Shin and foot of a toy robot's right leg enclose a geared wheel. This is the half toward the other leg, fitted last. Datum: floor under the leg's middle; x back, y up, z inboard from the joint with the outer half.

- Outer half: 4.4 mm spigots, 0.8 mm long, with 1.8 mm pilots for 2.2 x 6.5 mm screws with 4.2 mm heads, at (1, 84), (-2.6, 48), (-31, 13) and (29.6, 24).
- Steel pins stand in the outer half: 3 mm at (4, 92) to z = 16.7; 3 mm at (-8, 84) to z = 11; 2 mm at (-19.5, 8) to z = 10.
- The thigh turns on the first pin, with its side at z = 14.5. A link 16 mm wide turns on the second, a 16 mm roller, 8 mm wide, on the third.
- Gear case: side at z = 9, with 5 mm pegs, 2.1 mm long, at (24.5, 10), (9, 25.5) and (13.2, 16.4). A 20 mm wheel turns at the first.
- The other leg's middle is at z = 60.
- Loads: 3.5 N on one foot; 55 mN m when the wheel stalls.
- 200,000 a year.

Three pins, two pegs and four spigots must all find their holes as this half is lowered on. The pin holes therefore have 0.5 mm funnels and slip over the two 3 mm pins with 0.15 mm of room. The roller's axle, far from the other two, gets 0.3 mm. This hole's funnel starts at z = 4.5, on the floor of the roller's opening. If it started 0.2 mm from the roller's side, at z = 4.2, the opening would cut away its first 0.3 mm and leave it only 0.2 mm wide.

Shin and foot are one ABS moulding with 1.8 mm walls, so no joint at the ankle has to carry load. An 18 mm ear, 3.8 mm thick, rises beside the thigh. Its face at z = 14.7 leaves 0.2 mm to run in.

The gear case's first two pegs sit in bosses inside the shell, and the third stays free. The two are 22 mm apart, so a stalled wheel's torque puts 55/22 = 2.5 N on each; the push at its rim, up to 5.5 N, adds to the first. The sole is open round roller and wheel, and the top of the shin is cut away for the link.

Screws go in from this side, where the other leg hides them, in 4.8 mm wells.

The model, in FreeCAD:

```python
"""Right boot inner."""

import math
import FreeCAD as App
import Part
from FreeCAD import Vector

INNER = 1
WALL = 1.8
DRAFT = 1.2
RIB_DRAFT = 1.0
SKIN_DRAFT = 2.0
SHUT_DRAFT = 3.0
PLAY = 0.2  # along z, from the link's side to where its pin's hole starts
PIN_SLIP = 0.15
PIN_PRESS = 0.03
LEAD_IN = 0.5
ABOVE, BELOW = 40, -1  # heights that clear every half shell
CLEAR_D = 2.5
POST_D = 4.5
WELL_D = 4.8
WELL_BOSS_D = 7.2
SPIGOT, WELL_FLOOR = 0.8, 1.5
SEAT = SPIGOT + WELL_FLOOR
KNEE_Y = 92
PIVOT_X, LINK_X, LINK_DROP = 4, -8, 8
LINK_PIN_D = 3
FOOT_PIN_LENGTH = 22
KNEE = (PIVOT_X, KNEE_Y)
LINK_FOOT = (LINK_X, KNEE_Y - LINK_DROP)
TAB_HALF = 8
TAB_X = -12.4
KNEE_D = 18
KNEE_FACE = (11.3, 14.7)
KNEE_EAR = 3.8
KNEE_PIN_D = 3
SHIN = [(27, 0, 31, 16, 16, 3), (38, -3.5, 28.5, 16.6, 16.8, 3), (48, -7.3, 25.5, 17, 18, 3.2), (60, -10.8, 21, 16.8, 18.6, 3.3), (72, -13.8, 15.5, 15.6, 17.8, 3.5), (88, -17.2, 9.4, 14.3, 16.8, 3.7)]
SHIN_TOP = 85.2
SHIN_HEM = [(-24, 54), (-1, 39.6, 8), (11, 38.5), (20, 29), (40, 29), (40, SHIN_TOP), (-24, SHIN_TOP)]
KNEE_COLLAR, KNEE_COLLAR_TOP = [(y, -11.6, 9, 13, 14.2, 4) for y in (80, 85, 90)], 87.8
ANKLE = [(22, -2, 30.5, 13.6, 13.6, 3.3), (34, -2.5, 28.3, 13.4, 13.4, 3.3), (46, -3, 24.5, 13.2, 13.2, 3.3)]
ANKLE_AT, ANKLE_D, ANKLE_Z = (16, 37.5), 19, (20.2, 21.5)
INSTEP = [(27, -16.5, 10, 10, 10, 2.6), (37, -14.8, 10, 9.7, 9.7, 2.6), (43, -11.3, 9, 8, 8, 2.4), (47, -5, 6, 4, 4, 2.2)]
FOOT = [(3, -36, 35.3, 20.8, 18, 2.6), (9, -38.8, 37.8, 23.3, 20.3, 2.6), (16, -38.3, 37, 22.2, 19.8, 2.6), (22, -37.2, 35.3, 20.5, 18.8, 2.6),
        (28, -34.3, 31, 17.8, 16.8, 2.5), (33, -28.5, 22, 13.5, 12.6, 2.3), (35.6, -21, 12, 7, 6.6, 2.2), (36.3, -14, 2, 2.6, 2.6, 2.1)]
FOOT_EGG, SOLE_Y = 0.08, 5.5
BOOT_SCREWS = [(1, 84), (-2.6, 48), (-31, 13), (29.6, 24)]
MODULE = 0.5
PINION_TEETH = 12
IDLER_TEETH = 28
WHEEL_TEETH = 24
WHEEL_D = 20
ROLLER_D = 16
ROLLER_WIDE = 8
ROLLER_ROOM = 0.5  # along z, from the roller's side to the floor of its opening, where its axle's hole starts
AXLE_D = 2
AXLE_LENGTH = 20
WHEEL_AT, ROLLER_AT, WORM_WHEEL_AT = (24.5, WHEEL_D / 2), (-19.5, ROLLER_D / 2), (9, 25.5)
TYRE_ROOM = 0.8
CASE_WALL = 1.4
CASE_INSIDE = 7.6
CASE_PEG_D = 5


def tan(degrees):
    return math.tan(math.radians(degrees))


def polar(centre, radius, degrees):
    return centre[0] + radius * math.cos(math.radians(degrees)), centre[1] + radius * math.sin(math.radians(degrees))


def bearing(a, b):
    return math.degrees(math.atan2(b[1] - a[1], b[0] - a[0]))


def even(rows, count):
    """Rows at even steps, on smooth curves through the given ones."""
    steps = [math.hypot(b[0] - a[0], max(abs(v - u) for u, v in zip(a[1:4], b[1:4]))) for a, b in zip(rows, rows[1:])]
    rates = [[(v - u) / h for u, v in zip(a, b)] for a, b, h in zip(rows, rows[1:], steps)]
    inner = [[(p * k + q * h) / (h + k) for p, q in zip(a, b)] for a, b, h, k in zip(rates, rates[1:], steps, steps[1:])]
    slopes = [[2 * r - s for r, s in zip(rates[0], inner[0])], *inner, [2 * r - s for r, s in zip(rates[-1], inner[-1])]]
    out = []
    for i in range(count):
        s, k = i * sum(steps) / (count - 1), 0
        while k < len(steps) - 1 and s > steps[k]:
            s, k = s - steps[k], k + 1
        t, h = s / steps[k], steps[k]
        out.append([(1 + 2 * t) * (1 - t) ** 2 * a + t * (1 - t) ** 2 * h * p + t * t * (3 - 2 * t) * b + t * t * (t - 1) * h * q
                    for a, b, p, q in zip(rows[k], rows[k + 1], slopes[k], slopes[k + 1])])
    return out


def arch(y, x0, x1, depth, fullness, slope, egg, spans=16, fine=600):
    """Evenly spaced points over one half section, and its two directions at the parting. egg widens the toe and squares the heel."""
    middle, half = (x0 + x1) / 2, (x1 - x0) / 2
    lean, curve = min(slope * depth, half / 2), []
    for k in range(fine + 1):
        c, s = math.cos(k * math.pi / fine), math.sin(k * math.pi / fine)
        n = fullness + 12 * egg * (c > 0)
        r = (abs(c) ** n + abs(s) ** n) ** (-1 / n)
        curve.append(Vector(middle + (half - lean * r * s) * r * c, y, depth * r * s * (1 - egg * r * c)))
    run = [0]
    for a, b in zip(curve, curve[1:]):
        run.append(run[-1] + (b - a).Length)
    points, i = [curve[0]], 0
    for k in range(1, spans):
        s = run[-1] * k / spans
        while run[i + 1] <= s:
            i += 1
        points.append(curve[i] + (curve[i + 1] - curve[i]) * ((s - run[i]) / (run[i + 1] - run[i])))
    points.append(curve[-1])
    return points, [Vector(-lean, 0, way * depth).normalize() for way in (1, -1)]


def spline(points, ways):
    """A cubic curve through the points, at whole parameters, with the two ways as its derivatives at the ends."""
    last = len(points) - 1
    gains, rests = [0.0], [ways[0]]
    for i in range(1, last):
        gain = 1 / (4 - gains[-1])
        rests.append(((points[i + 1] - points[i - 1]) * 3 - rests[-1]) * gain)
        gains.append(gain)
    slopes = [ways[1]]
    for gain, rest in zip(gains[::-1], rests[::-1]):
        slopes.append(rest - slopes[-1] * gain)
    slopes.reverse()
    poles = [points[0], points[0] + ways[0] * (1 / 3)]
    for i in range(1, last):
        poles.append(points[i] * 2 - points[i + 1] + (slopes[i] * 2 + slopes[i + 1]) * (1 / 3))
    poles += [points[-1] - ways[1] * (1 / 3), points[-1]]
    curve = Part.BSplineCurve()
    curve.buildFromPolesMultsKnots(poles, [4] + [1] * (last - 1) + [4], [float(k) for k in range(last + 1)], False, 3)
    return curve.toShape()


def body(rows, side, inset=0.0, egg=0.0):
    """One half of a sculpted body, lofted through its rows and a little past the parting. inset moves its skin in, or out if negative."""
    count = min(2 * len(rows), 18)
    rows = even([(*r[:3], r[3 + side], r[5]) for r in rows], count)
    near = [(max(k - 1, 0), min(k + 1, count - 1)) for k in range(count)]
    steep = [min(math.hypot(1, max(abs(rows[b][i] - rows[a][i]) for i in (1, 2)) / (rows[b][0] - rows[a][0])), 4) for a, b in near]
    arches = [arch(*row, tan(SKIN_DRAFT) * s, egg) for row, s in zip(rows, steep)]
    wires = []
    for k, (a, b) in enumerate(near):
        points, ways = arches[k]
        tangents = [ways[0], *(q - p for p, q in zip(points, points[2:])), ways[1]]
        points = [p - (v - u).cross(t).normalize() * inset for p, u, v, t in zip(points, arches[a][0], arches[b][0], tangents)]
        if k in (0, count - 1):
            level = sum(p.y for p in points) / len(points)
            points = [Vector(p.x, level, p.z) for p in points]
        ways = [ways[0] * (points[1] - points[0]).Length, ways[1] * (points[-1] - points[-2]).Length]
        points = [points[0] - ways[0], *points, points[-1] + ways[1]]
        wires.append(Part.Wire([spline(points, ways), Part.makeLine(points[-1], points[0])]))
    return Part.makeLoft(wires, True, False, False, 8)


def box(x0, x1, y0, y1):
    return [(x0, y0), (x1, y0), (x1, y1), (x0, y1)]


def outline(corners, inset=0.0, z=0.0):
    """The closed line through the corners, moved in by inset."""
    points, turns = [Vector(c[0], c[1], z) for c in corners], []
    for k, corner in enumerate(corners):
        a, b = (points[k] - points[k - 1]).normalize(), (points[(k + 1) % len(points)] - points[k]).normalize()
        angle, inward = math.atan2(a.cross(b).z, a.dot(b)), Vector(0, 0, 1).cross(a + b).normalize()
        tip = points[k] + inward * (inset / math.cos(angle / 2))
        if len(corner) > 2:
            radius = max(corner[2] - math.copysign(1, angle) * inset, 0.1)
            leg, rise = radius * abs(math.tan(angle / 2)), math.copysign(radius / math.cos(angle / 2) - radius, angle)
            turns.append([tip - a * leg, tip + inward * rise, tip + b * leg])
        else:
            turns.append([tip])
    edges = []
    for turn, following in zip(turns, [*turns[1:], turns[0]]):
        if len(turn) > 1:
            edges.append(Part.Arc(*turn).toShape())
        edges.append(Part.makeLine(turn[-1], following[0]))
    return Part.Wire(edges)


def prism(corners, z0=BELOW, z1=ABOVE, inset=0.0, draft=DRAFT):
    """An outline raised from z0 to z1. It narrows upward by draft, and has its size at the parting, or at z0 above it."""
    true_at = max(z0, 0)
    return Part.makeLoft([outline(corners, inset + (z - true_at) * tan(draft), z) for z in (z0, z1)], True, True)


def cone(at, d, z0, z1=ABOVE, draft=-RIB_DRAFT):
    """A round boss or hole of diameter d at z0. It narrows upward by draft."""
    return Part.makeCone(d / 2, d / 2 - (z1 - z0) * tan(draft), z1 - z0, Vector(*at, z0))


def turned(profile, at):
    """A round piece about an upright axis, from its corners (radius, z)."""
    points = [Vector(r, 0, z) for r, z in profile]
    face = Part.Face(Part.makePolygon([*points, points[0]]))
    return face.revolve(Vector(0, 0, 0), Vector(0, 0, 1), 360).translated(Vector(*at, 0))


def half_of(*bodies):
    """The union of the bodies above the parting."""
    return room(*bodies).common(Part.makeBox(400, 600, 100, Vector(-200, -200, 0)))


def room(*bodies):
    """The union of the bodies, which is what a shell is hollowed by."""
    union = bodies[0]
    for one in bodies[1:]:
        union = union.fuse(one)
    return union


def well_bosses(places, z0=BELOW):
    return [cone(at, WELL_BOSS_D, z0) for at in places]


def wells(places, seat=SEAT):
    """Counterbores that the screws' heads lie in."""
    return [cone(at, WELL_D, seat) for at in places]


def sockets(places):
    """Seats for the spigots, with a lead-in, and the screws' way through them."""
    seat = POST_D / 2 + 0.03
    profile = [(0, BELOW), (seat + 0.3, BELOW), (seat + 0.3, 0), (seat, 0.3), (seat, SPIGOT), (CLEAR_D / 2, SPIGOT), (CLEAR_D / 2, SEAT + 0.5), (0, SEAT + 0.5)]
    return [turned(profile, at) for at in places]


def pin_seat(at, d, z0, z1, lead=LEAD_IN):
    """A bore from z0 to z1, with a funnel at z0."""
    return turned([(0, z0 - 0.2), (d / 2 + lead, z0 - 0.2), (d / 2 + lead, z0), (d / 2, z0 + lead), (d / 2, z1), (0, z1)], at)


def foot(side, inset):
    return body(FOOT, side, inset, FOOT_EGG).common(prism(box(-60, 60, SOLE_Y, 60), -12, 30, inset))


def medallion(at, d, z0, z1):
    """A round boss with a chamfered rim, a ring groove and a button in its middle."""
    r, foot_r = d / 2, d / 2 + (z1 - z0) * tan(DRAFT)
    return turned([(0, z0), (foot_r, z0), (r, z1 - 1.2), (r - 1.4, z1), (0.6 * r, z1), (0.55 * r, z1 - 0.5), (0.4 * r, z1 - 0.5), (0.35 * r, z1), (0, z1)], at)


def boot_form(side, inset=0.0):
    ankle = cone(ANKLE_AT, ANKLE_D - 2 * inset, 8, ANKLE_Z[side] - 0.5 - inset, DRAFT) if inset else medallion(ANKLE_AT, ANKLE_D, 8, ANKLE_Z[side])
    collar = body(KNEE_COLLAR, side, inset).common(prism(box(-20, 20, 70, KNEE_COLLAR_TOP + inset), -5, 20, draft=RIB_DRAFT))
    shin = body(SHIN, side, inset).common(prism(SHIN_HEM, -9, 24, inset))
    return room(foot(side, inset), body(ANKLE, side, inset), shin, body(INSTEP, side, inset), ankle, collar)


def sole_notches():
    """Openings for the roller and for the wheel in its gear case."""
    roller = cone(ROLLER_AT, ROLLER_D + 1.4, BELOW, ROLLER_WIDE / 2 + ROLLER_ROOM, SHUT_DRAFT)
    return [roller, prism(box(IDLER_AT[0] - 6.5, WHEEL_AT[0] + WHEEL_D / 2 + TYRE_ROOM, 0, SOLE_Y + 3.5), BELOW, CASE_INSIDE + CASE_WALL + 0.2, draft=SHUT_DRAFT)]


def link_notch():
    return prism(box(TAB_X - 1.5, LINK_X + 4.4, SHIN_TOP - 4, KNEE_Y), BELOW, TAB_HALF + PLAY, draft=SHUT_DRAFT)


def boot_half(side, inside):
    """The three steel pins are pressed into the outer half, and stand there while the rest is laid over them."""
    face, seat, lead = KNEE_FACE[side], CASE_INSIDE + CASE_WALL + 0.1, (0.3, LEAD_IN)[side]
    fits = ([-PIN_PRESS] * 3, [2 * PIN_SLIP, PIN_SLIP, PIN_SLIP])[side]  # the roller's axle, far from the other two, has twice the room
    # the ear that flanks the thigh, on its stem
    stem = cone((0, KNEE_Y), KNEE_D + 0.5, 9, face + 1, DRAFT).common(prism(box(-12, 12, SHIN_TOP - 5, KNEE_COLLAR_TOP), 8, 20, draft=-DRAFT))
    knee = medallion((0, KNEE_Y), KNEE_D, face, face + KNEE_EAR).fuse(stem)
    seats = [cone(at, CASE_PEG_D + 2.6, seat).cut([cone(at, CASE_PEG_D + 0.1, seat, draft=RIB_DRAFT), pin_seat(at, CASE_PEG_D - 0.2, seat, seat + 1, LEAD_IN + 0.15)]) for at in (WHEEL_AT, WORM_WHEEL_AT)]
    pins = [(ROLLER_AT, AXLE_D, ROLLER_WIDE / 2 + ROLLER_ROOM, AXLE_LENGTH / 2), (LINK_FOOT, LINK_PIN_D, TAB_HALF + PLAY, FOOT_PIN_LENGTH / 2), (KNEE, KNEE_PIN_D, face, face + 2)]
    shell = half_of(boot_form(side), knee)
    shell = shell.cut(boot_form(side, WALL).cut([*seats, *inside, *(cone(at, d + 2.8, z0) for at, d, z0, _ in pins[:2])]))
    shell = shell.cut([*sole_notches(), link_notch()])
    return shell.cut([pin_seat(at, d + fit, z0, z1 + 0.1, lead) for (at, d, z0, z1), fit in zip(pins, fits)])


def boot_inner():
    part = boot_half(INNER, well_bosses(BOOT_SCREWS))
    part = part.cut(wells(BOOT_SCREWS))
    part = part.cut(sockets(BOOT_SCREWS))
    return part.removeSplitter()


def apart(a, b):
    return MODULE * (a + b) / 2


def idler_place():
    near, far, span = apart(PINION_TEETH, IDLER_TEETH), apart(IDLER_TEETH, WHEEL_TEETH), math.dist(WORM_WHEEL_AT, WHEEL_AT)
    return polar(WORM_WHEEL_AT, near, bearing(WORM_WHEEL_AT, WHEEL_AT) - math.degrees(math.acos((near ** 2 + span ** 2 - far ** 2) / (2 * near * span))))


IDLER_AT = idler_place()

result = boot_inner()
Part.show(result)
```
